Each of two upright gas pipes in a grill's burner housing feeds seven burners of 2 kW and carries their taps. 50 a year.

Heights from the pipe's foot:
- The foot is welded over a 15 mm hole in a 25 mm square header.
- Seven tap bosses, 16 mm across, are welded to one side at 155 mm and every 156 mm above it, up to 1,091 mm.
- The housing's top plate lies at 1,238 to 1,243 mm. It can have an opening of any shape up to 30 mm across to steady the pipe. The pipe's end is closed by a welded cap.
- The two pipes stand 52 mm apart, with taps between other pipework.
- A hand pushes a tap with about 50 N.
- The pipe warms by some 100 K and must be free to grow. Gas at 20 mbar; joints must stay tight.

The bosses want a flat face. A 25 mm square tube with 4 mm corner radii has 17 mm of flat, just enough for a 16 mm boss, and it matches the header below. A 3 mm wall gives the welds something to hold.

Seven burners take 14 kW, about 1.5 m³ of gas an hour. Through the 19 mm square bore that is 1.2 m/s, so the taps share it with little loss.

Standing free, the pipe would give 5 to 6 mm when the top tap is pushed with 50 N. So it runs up into the top plate, 1,243 mm long. A square opening with slight play takes the push there and lets the pipe slide by the 2 mm that it grows.

The tube is 304, sawn to length, with an 8 mm hole drilled under each boss.

The part in build123d (millimetres):

```python
"""Manifold."""

from build123d import *

WALL = 3
HOUSE_Z = 612
HOUSE_TOP = 1880
BURNER_Z = [220 + 156 * k for k in range(7)]
MANIFOLD = 25
MANIFOLD_Y = (30, 82)
MANIFOLD_TOP = HOUSE_TOP - HOUSE_Z
UP = (0, 0, 1)
RIGHT = (1, 0, 0)
REAR = (0, 1, 0)
CUT = Mode.SUBTRACT


def facing(x, y, z, way=UP, across=None):
    """A place whose z axis points that way."""
    return Plane((x, y, z), x_dir=across or (REAR if way[0] else RIGHT), z_dir=way).location


def tube_radius(wall):
    return wall + 1 if wall > 2 else wall


def box_section(w, h, wall):
    with BuildSketch() as section:
        RectangleRounded(w, h, tube_radius(wall))
        if wall > 2:
            RectangleRounded(w - 2 * wall, h - 2 * wall, 1, mode=CUT)
        else:
            Rectangle(w - 2 * wall, h - 2 * wall, mode=CUT)
    return section.sketch


VALVES = [(y, z - 40) for y in MANIFOLD_Y for z in BURNER_Z]

with BuildPart() as p:
    extrude(box_section(MANIFOLD, MANIFOLD, WALL), MANIFOLD_TOP - MANIFOLD)
    with Locations(*[facing(MANIFOLD / 2, 0, z - MANIFOLD, RIGHT) for _, z in VALVES[:len(BURNER_Z)]]):
        Hole(8 / 2, WALL + 1)

result = p.part
```
